Users load standard 96-well plates, 127.76 x 85.48 mm, into our analyser on a reusable carrier. Design the carrier. Datum is the floor of the tray's nest.

- Nest: 130.5 x 88.5 mm, the corner at the plate's well A1 cut by 10 mm, 0.8 mm radius round its floor. Four screw heads, 2.2 mm high, stand well inside it.
- Plate: its underside sits 24 mm up. It rests on its outer skirt.
- Retainer: a cover clipped over the plate. Its two hooks face inward at the middle of the long sides, 45.4 mm from the centre line, and catch upward at 21.5 mm. The clip along the plate's row H is 20 mm wide, the one along row A 28 mm. The cover fits the plate one way round only, and must also fit the carrier one way only.
- Room along the plate's length: 182 mm.

The loaded stack weighs about 110 g and is lifted straight up with two hands. Clipping takes about 10 N. It is wiped clean and never autoclaved. Plan for 500 a year.

The carrier has to locate the plate, take the clips and go into the tray one way round. I mould it in ABS, which is tough enough for daily clipping.

The foot is 130 x 88 mm, 0.25 mm smaller than the nest on each side, with the same 10 mm cut corner, so it can't go in reversed. It is hollow below, with walls of 2 to 2.4 mm, and so clears the screw heads.

On top, a 128.4 x 86.2 mm recess gives the plate about 0.3 mm of play all round. Its floor radius is only 0.3 mm, so a plate lying centred clears it. A ledge about 6 mm wide at its narrowest carries the skirt round a 112 x 74 mm opening.

The rim is 92 mm wide, and each hook catches 0.6 mm under it. Two lugs on one long side stand 22 mm apart: the 20 mm clip passes, the 28 mm one doesn't. That keys the cover, and with it the plate. A tab at each end, 16 x 40 mm, is for lifting.

The part in FreeCAD (millimetres):

```python
"""Plate base."""

import math

import FreeCAD as App
import Part
from FreeCAD import Vector

LEFT, RIGHT = 1, -1


def span(size, middle=0):
    return middle - size / 2, middle + size / 2


DRAFT = 1
THIN_COVE = 1
RIB_ROOT = 0.8
NEST = (128.4, 86.2)
BASE_FOOT = (130, 88)
BASE_RIM = (134, 92)
RIM_Z = 21.5
NEST_Z = 24
BASE_KEY = 10
BASE_TAB = 16


def outline(points, z, grow=0):
    """A closed wire at height z, from convex counterclockwise points; the third number rounds that corner."""
    corners = []
    for i, (u, v, radius) in enumerate(points):
        before, after = points[i - 1], points[(i + 1) % len(points)]
        a = Vector(v - before[1], before[0] - u, 0).normalize()
        b = Vector(after[1] - v, u - after[0], 0).normalize()
        miter = (a + b) * (1 / (1 + a.dot(b)))
        corner = Vector(u, v, z)
        if radius:
            center, r = corner - miter * radius, radius + grow
            middle = (a + b).normalize()
            corners.append([center + a * r, center + middle * r, center + b * r])
        else:
            corners.append([corner + miter * grow])
    edges = []
    for i, corner in enumerate(corners):
        edges.append(Part.LineSegment(corners[i - 1][-1], corner[0]).toShape())
        if len(corner) == 3:
            edges.append(Part.Arc(*corner).toShape())
    return Part.Wire(edges)


def rect(us, vs, radius=0):
    (u0, u1), (v0, v1) = sorted(us), sorted(vs)
    return [(u0, v0, radius), (u1, v0, radius), (u1, v1, radius), (u0, v1, radius)]


def keyed(length, width, cut, radius):
    """A rectangle whose corner at A1 is cut off."""
    *corners, (u, v, _) = rect(span(length), span(width), radius)
    return [*corners, (u + cut, v, radius), (u, v - cut, radius)]


def edges_at(shape, z):
    return [e for e in shape.Edges if abs(e.CenterOfMass.z - z) < 1e-3]


def prism(points, start, end, taper=0, grow=0, radii=(0, 0)):
    """Extrudes an outline along z; it narrows by the taper on the way, and the radii round its start and its end."""
    end_grow = grow - (end - start) * math.tan(math.radians(taper))
    body = Part.makeLoft([outline(points, start, grow), outline(points, end, end_grow)], True, True)
    for z, radius in zip((start, end), radii):
        if radius:
            body = body.makeFillet(radius, edges_at(body, z))
    return body


CLIP_WIDTH = {LEFT: 28, RIGHT: 20}

foot = keyed(*BASE_FOOT, BASE_KEY, 4)
p = prism(foot, 0, NEST_Z, taper=-0.5, radii=(RIB_ROOT, 0))
p = p.fuse(prism(rect(span(BASE_RIM[0]), span(BASE_RIM[1]), 4), RIM_Z, NEST_Z + 3, taper=DRAFT)).removeSplitter()

# the corner between the foot's wall and the rim's underside
cove = [
    e for e in edges_at(p, RIM_Z)
    if all(abs(v.X) < BASE_RIM[0] / 2 - 1 and abs(v.Y) < BASE_RIM[1] / 2 - 1 for v in e.Vertexes)
]
p = p.makeFillet(THIN_COVE, cove)
p = p.cut(prism(foot, 0, RIM_Z, 0.5, -2, (0, THIN_COVE))).removeSplitter()
p = p.cut(prism(rect(span(NEST[0]), span(NEST[1]), 1), NEST_Z, NEST_Z + 3, -DRAFT, radii=(0.3, 0))).removeSplitter()  # SBS nest; its radius stays within the plate's play
p = p.makeChamfer(0.7, edges_at(p, NEST_Z + 3))

p = p.fuse(prism(rect(span(BASE_RIM[0] + 2 * BASE_TAB), span(40), 6), RIM_Z, NEST_Z, taper=DRAFT)).removeSplitter()  # a tab at each end to lift it by
cove = [e for e in edges_at(p, NEST_Z) if abs(abs(e.CenterOfMass.x) - BASE_RIM[0] / 2) < 0.1]
p = p.makeFillet(THIN_COVE, cove)
p = p.cut(prism(rect(span(112), span(74), 4), RIM_Z, NEST_Z, -DRAFT)).removeSplitter()
for x in span(CLIP_WIDTH[RIGHT] + 5):  # only the retainer's narrow clip passes between these lugs
    p = p.fuse(prism(rect(span(3, x), span(4, -BASE_RIM[1] / 2)), RIM_Z, NEST_Z + 2, taper=DRAFT)).removeSplitter()

result = p
Part.show(result)
```
